Users with wet gloves slide a cabinet door sideways many times a day. They need something to pull, and it must also stop the door when fully open. The datum is the front face of the door's leading slat, on the line of its two grip holes.

- The holes are 4.5 mm in diameter and 40 mm apart, one above the other. Slat and a steel angle behind it are 7.9 mm thick together.
- The front panel's outer face is 8.8 mm in front of the slat; the panel is 1.21 mm thick.
- With the door shut, the right edge of the panel's opening is 23 mm to the right of the datum and the left edge 295 mm to the left.
- The door must stop after 290 mm, by contact with the left edge.
- A gloved finger must fit beside the grip when the door is shut.
- Pull: 20 N at most, either way. Buffer and 70% ethanol get on it.
- 300 a year.

Travel fixes the width. The left edge is 295 mm away and the door must stop after 290 mm, so the grip reaches 5 mm to each side of its holes: 10 mm in all. Shut, this leaves 23 - 5 = 18 mm on the right for a finger.

It stands 20 mm off the slat, so 11.2 mm shows in front of the panel. A taller grip would give the fingers more hold, but also a longer lever to twist the slat in its groove. The length is 60 mm.

A plain block like this is sawn from acetal bar with 2 mm rounded edges, then drilled and tapped. It needs no mould at 300 a year, and water and ethanol do not harm it.

Two M4 threads, 11 mm deep, take screws from behind, so the front has no recesses to hold buffer. A 20 N pull at the outer edge gives 20 x 20 = 400 N mm. The rounded edges leave 6 mm flat on the slat; over half of that it is 133 N, or 67 N per screw.

The model, in CadQuery:

```python
"""Door grip."""

import cadquery as cq

TAP_DRILL = {3: 2.5, 4: 3.3}
TAP_DEEP, DRILL_DEEP = 11, 13  # blind threads
GRIP_W = 10
GRIP_H = 20
GRIP_L = 60
GRIP_R = 2
GRIP_PITCH = 40

GRIP_HOLES = [(0, s * GRIP_PITCH / 2) for s in (-1, 1)]


def tapped(body, places, d):
    return (
        body.pushPoints(places)
        .circle(d / 2)
        .cutBlind(-TAP_DEEP)
        .pushPoints(places)
        .circle(TAP_DRILL[d] / 2)
        .cutBlind(-DRILL_DEEP)
    )


grip = (
    cq.Workplane("XY", origin=(-GRIP_H / 2, 0, 0))
    .box(GRIP_H, GRIP_W, GRIP_L)
    .edges("|Z")
    .fillet(GRIP_R)
)
grip = tapped(grip.copyWorkplane(cq.Workplane("YZ")), GRIP_HOLES, 4)

result = grip
```
